- Seals the fixed joint between a robot's upper arm tube and its elbow housing.
- Both parts end in flat rings of 108 mm outside diameter, 4 mm apart once screwed together.
- A 97.94 mm spigot on the tube crosses the gap into the housing.
- Radial screws hold the spigot; they do not press the two faces together.
- There is no movement between the parts, but rain, salt spray and mud reach the gap from outside. Electronics lie inside.
- It goes on before the joint is closed. 20 a year.

Nothing clamps the two faces, so the seal has to push against both by its own spring. Soft closed-cell foam can do that with little force while the radial screws are being lined up; a hard gasket could not.

The ring is 6 mm thick when free. Closing the joint squeezes it by a third of its height, to 4 mm, which also takes up small errors in the gap.

Its 98 mm bore slips over the spigot and centres the ring. The outside is 109 mm, half a millimetre beyond the arm all round, so the gap is filled to its edge and no groove is left for mud.

The shape is a plain flat ring, cut from sheet. At 20 a year a moulded seal would not repay its mould.

The model, in CadQuery:

```python
"""Elbow tube seal."""

import cadquery as cq

PAD_T = 6
spigot = 98
branch = 108

d = branch + 1
bore = spigot

result = cq.Workplane("XY").circle(d / 2).circle(bore / 2).extrude(PAD_T)
```
